Each robot carries two sealed lead batteries, 65 mm wide, 151 mm long, 94 mm high and 2.4 kg, standing on its base plate. Design what keeps one of them in place.

Take the battery's centre as datum, its length running fore and aft. The plate has two M4 threads, 40.5 mm to the side that faces the robot's middle, 67.5 mm ahead and behind. A 25 mm strap runs lengthwise over the battery and down through slots in the plate, 79 mm ahead and behind. On the wheel's side an axle end stands 42 mm away.

The battery is changed between games, without tools, and leaves toward the rear; flexible air hoses cross about 10 mm above it. In a crash the robot stops from 1.26 m/s within about 10 mm, so the battery pushes with some 190 N.

Eight a year.

The strap holds the battery down, so the tray only has to stop it from sliding. A shallow pan of 1.5 mm 5052 sheet does that, laser-cut and bent with no tooling of its own. This alloy bends at a 1.5 mm radius without cracking.

Inside it measures 66 x 152 mm, 0.5 mm of play on each side. The bends reach 1 mm under the battery, so one with square lower edges rests on them, 0.4 mm above the floor, which does no harm. The long walls are 13 mm high. The end walls are only 8 mm, so the battery is lifted 7 mm and drawn out to the rear. They are 50 mm wide, which leaves the strap its full width.

In a crash one end wall takes 190 N. Even at its top edge that is 190 x 7.25 mm on a section modulus of 19 mm³, or 73 N/mm², against a yield of about 190.

Two rounded ears with 4.5 mm holes reach out past the ends of one long wall to the plate's threads, so a driver gets at the screws beside the battery.

The part in CadQuery (millimetres):

```python
"""Battery tray. The origin lies on the base plate, under the battery's centre; y runs fore and aft, and -x points to the robot's middle."""

import math

import cadquery as cq

SIDES = (1, -1)  # the tray's two ends
CLEAR = {3: 3.4, 4: 4.5, 5: 5.5, 6: 6.6}
BATTERY = (65, 151, 94)
SHEET_T, SHEET_R = 1.5, 1.5  # thickness and inside bend radius
PAN_X, PAN_Y, PAN_H = BATTERY[0] / 2 + 2, BATTERY[1] / 2 + 2, 13
PAN_SIDE, PAN_END, PAN_EAR = 110, 50, 14
PAN_LIP = 8  # the battery is lifted over it, and comes out at the rear
PAN_HOLES = [(-PAN_X - 6, e * (PAN_Y - SHEET_T - SHEET_R - PAN_EAR / 2)) for e in SIDES]


def flange(turn, reach, length, height, t=SHEET_T, r=SHEET_R):
    """A wall bent up from a floor on z = 0; its outside lies at reach from the z axis, toward the angle turn."""
    x, z = reach - t - r, t + r
    s = math.sqrt(0.5)
    return (
        cq.Workplane("XZ")
        .moveTo(x, 0)
        .threePointArc((x + s * (t + r), z - s * (t + r)), (reach, z))
        .lineTo(reach, height)
        .lineTo(reach - t, height)
        .lineTo(reach - t, z)
        .threePointArc((x + s * r, z - s * r), (x, t))
        .close()
        .extrude(length / 2, both=True)
        .rotate((0, 0, 0), (0, 0, 1), turn)
    )


PAN_WALLS = [(0, PAN_X, PAN_SIDE, PAN_H), (180, PAN_X, PAN_SIDE, PAN_H), (90, PAN_Y, PAN_END, PAN_LIP), (270, PAN_Y, PAN_END, PAN_LIP)]


def battery_tray_floor():
    return (
        cq.Workplane("XY")
        .rect(2 * (PAN_X - SHEET_T - SHEET_R), 2 * (PAN_Y - SHEET_T - SHEET_R))
        .extrude(SHEET_T)
        .pushPoints([(x + PAN_EAR / 2, y) for x, y in PAN_HOLES])
        .slot2D(2 * PAN_EAR, PAN_EAR)
        .extrude(SHEET_T)
        .pushPoints(PAN_HOLES)
        .circle(CLEAR[4] / 2)
        .cutThruAll()
    )


tray = battery_tray_floor()
for wall in PAN_WALLS:
    tray = tray.union(flange(*wall))

result = tray
```
